One motor gear must turn four lifting screws together through a common wheel, with the middle left open for a camera's view. Datum is the wheel's axis and the lower face of its bearing, a 6824 (120 × 150 × 16 mm) on a fixed hub. Around it, at 235 mm, stand five gears of 40 teeth, module 2.5, 20°, their teeth from 1 mm below the datum to 21 above. The motor's gear pushes with up to 2,150 N at the pitch line, and the four others share that. The wheel turns at about 32 rpm for a few seconds per lift. A fixed cap, 128 mm in diameter, lies on the bearing's inner ring from 16 mm up. Two guide towers have flat faces 192 mm from the axis, and a bracket passes 27 mm above the datum. 300 a year.

The centre distance fixes the teeth: 2 × 235 / 2.5 − 40 = 148, with a pitch circle of 370 mm. The tips reach 187.5 mm, 4.5 from the towers. I cut the blank from C45 plate by laser, mill the bearing's seat and hob the teeth. At 20 mm the wheel is 1 mm narrower than its mates at each side, so small height errors cost no contact. The peak load bends a tooth with 2,150 / (20 × 2.5 × 0.46) = 93 MPa. The bearing presses into a seat of 149.96 from below. A 4 mm lip above it, with a 142 mm opening, rests the wheel on the outer ring and clears the fixed cap by 7 mm. Eight 76 mm windows take out about 5.7 kg. They leave a 14 mm rim under the teeth, 17 mm round the bearing and spokes of 23 mm.

The model, in build123d:

```python
"""Idler."""

import math
from build123d import *

def polar(radius, angle):
    return radius * math.cos(math.radians(angle)), radius * math.sin(math.radians(angle))


def bolt_circle(diameter, count, start=0):
    return [polar(diameter / 2, start + 360 * k / count) for k in range(count)]


LEAD_IN = 0.5
LENGTH = 1200
MODULE, BACKLASH, PRESSURE_ANGLE = 2.5, 0.15, 20
IDLER_TEETH = 148
IDLER_W = 20
IDLER_LIP = 142
IDLER_WINDOWS = bolt_circle(260, 8)
IDLER_WINDOW = 76
IDLER_BEARING, IDLER_BORE = (120, 150, 16), 149.96  # 6824, its outer ring pressed in


def underside(z):
    """A face that looks down; its y runs against the piece's."""
    return Plane((0, 0, z), x_dir=(1, 0, 0), z_dir=(0, 0, -1))


def through(points, diameter, plane=Plane.XY):
    with Locations([plane * Pos(x, y) for x, y in points]):
        Hole(diameter / 2, LENGTH)


def blind(points, diameter, depth, plane):
    with Locations([plane * Pos(x, y) for x, y in points]):
        Cylinder(diameter / 2, depth, align=(Align.CENTER, Align.CENTER, Align.MAX), mode=Mode.SUBTRACT)


def rims(piece, *circles):
    """The round edges of the given (diameter, z)."""
    return piece.edges().filter_by(GeomType.CIRCLE).filter_by(lambda e: e.is_closed and any(abs(2 * e.radius - d) < 0.01 and abs(e.arc_center.Z - z) < 0.01 for d, z in circles))


def gear_outline(teeth):
    """An involute spur gear with a tooth on +x."""
    pitch = MODULE * teeth / 2
    base, root, tip = pitch * math.cos(math.radians(PRESSURE_ANGLE)), pitch - 1.25 * MODULE, pitch + MODULE
    involute = lambda r: math.tan(math.acos(base / r)) - math.acos(base / r)
    half = lambda r: math.degrees((math.pi * MODULE / 2 - BACKLASH) / (2 * pitch) + involute(pitch) - involute(r))
    foot, step, edges = max(root, base), 360 / teeth, []
    for a in (k * step for k in range(teeth)):
        for side in (-1, 1):
            edges.append(Edge.make_three_point_arc(*(polar(r, a + side * half(r)) for r in (foot, pitch, tip))))
            if foot > root:
                edges.append(Edge.make_line(polar(root, a + side * half(foot)), polar(foot, a + side * half(foot))))
        edges.append(Edge.make_three_point_arc(polar(tip, a - half(tip)), polar(tip, a), polar(tip, a + half(tip))))
        edges.append(Edge.make_three_point_arc(polar(root, a + half(foot)), polar(root, a + step / 2), polar(root, a + step - half(foot))))
    face = Face(Wire(edges))
    return face if face.normal_at().Z > 0 else -face


with BuildPart() as gear:
    extrude(gear_outline(IDLER_TEETH), IDLER_W)
    Hole(IDLER_LIP / 2)
    blind([(0, 0)], IDLER_BORE, IDLER_BEARING[2], underside(0))
    chamfer(rims(gear, (IDLER_BORE, 0)), LEAD_IN)
    through(IDLER_WINDOWS, IDLER_WINDOW)

result = gear.part
```
